Weld spatter and knocks reach the front of a robot's elbow joint. Design a shield for it.

Take the joint axis and the motor's seat face as datum. "Ahead" and "up" follow the motor's square flange.
- The hub to be shielded is 156 mm across at its widest and runs 54 mm back from the seat face.
- The motor flange's front edge lies 55 mm ahead of the axis.
- Two M5 threads, 12 mm deep, are in the seat face, 66 mm ahead, 20 mm above and below the axis.
- A stop pin sweeps round the axis between radii 74 and 118 mm. Its end comes to 61 mm behind the seat face.
- A cast stop stands ahead and above, from 22 mm behind the seat face. Its lower face is radial, 41° above the "ahead" line.
- The shield must come off without disturbing the motor.
- 400 a year, in hot spatter.

Hot spatter rules out plastic. A single bend in 3 mm mild steel does the job: one leg screwed to the seat face, the other standing in front of the hub. It is laser-cut, bent once to a 3 mm inside radius and powder coated.

The screwed leg starts 56 mm ahead of the axis, 1 mm clear of the motor's flange, so it comes off with its own two screws. The front leg's inner face is 81 mm ahead, which leaves 3 mm to the hub at its widest.

Overall the front leg reaches 57 mm behind the seat face. That covers the hub's 54 mm and passes the sweeping stop pin with 4 mm to spare.

The shield is 140 mm tall but not centred: 62 mm up and 78 mm down. Its top corner then lies at atan(62/81) = 37°, below the cast stop at 41°, with about 6 mm between them. The front leg's free corners have 10 mm radii, so they don't catch sleeves or cables.

CAD program (build123d, mm):

```python
"""J3 guard: the elbow joint's shield.

x points down, y ahead and z back; the seat face is z = 3.
The origin lies 78 ahead of the joint axis and 62 above it, at the top of the bend's edge.
"""

from collections import namedtuple
from build123d import *

Bent = namedtuple("Bent", "thick radius angle width near far near_holes far_holes")
CLEARANCE = {3: 3.4, 4: 4.5, 5: 5.5, 6: 6.6, 8: 9, 10: 11, 16: 18}
X = Vector(1, 0, 0)
SHEET = 3
GUARD = Bent(SHEET, 3, 90, 140, [(0, -22, 4), (140, -22, 4)], [(140, 54, 10), (0, 54, 10)], [(x, -12, CLEARANCE[5]) for x in (42, 82)], [])


def outline(points, radius=0):
    """A plate's outline; a corner (x, y, r) has its own radius."""
    face = Face(Wire.make_polygon([Vector(*p[:2]) for p in points]))
    for x, y, *own in points:
        if r := own[0] if own else radius:
            face = face.fillet_2d(r, [face.vertices().sort_by_distance((x, y, 0))[0]])
    return face


def beyond_bend(sheet):
    """Where the far leg's underside lies."""
    reach = sheet.thick + sheet.radius
    return Pos(0, 0, reach) * Rot(sheet.angle, 0, 0) * Pos(0, 0, -reach)


def bend_sheet(sheet):
    edge = [(sheet.width, 0), (0, 0)]
    for place, points, holes in ((Location(), edge + sheet.near, sheet.near_holes), (beyond_bend(sheet), edge[::-1] + sheet.far, sheet.far_holes)):
        leg = Face(outline(points).outer_wire(), [Wire.make_circle(d / 2, Plane((x, y, 0))) for x, y, d in holes])
        extrude(leg.moved(place), amount=sheet.thick, dir=Plane(place).z_dir)
    strip = Face(Wire.make_polygon([(0, 0, 0), (sheet.width, 0, 0), (sheet.width, 0, sheet.thick), (0, 0, sheet.thick)]))
    revolve(strip, Axis((0, 0, sheet.thick + sheet.radius), X), sheet.angle)


with BuildPart() as guard:
    bend_sheet(GUARD)

result = guard.part
```
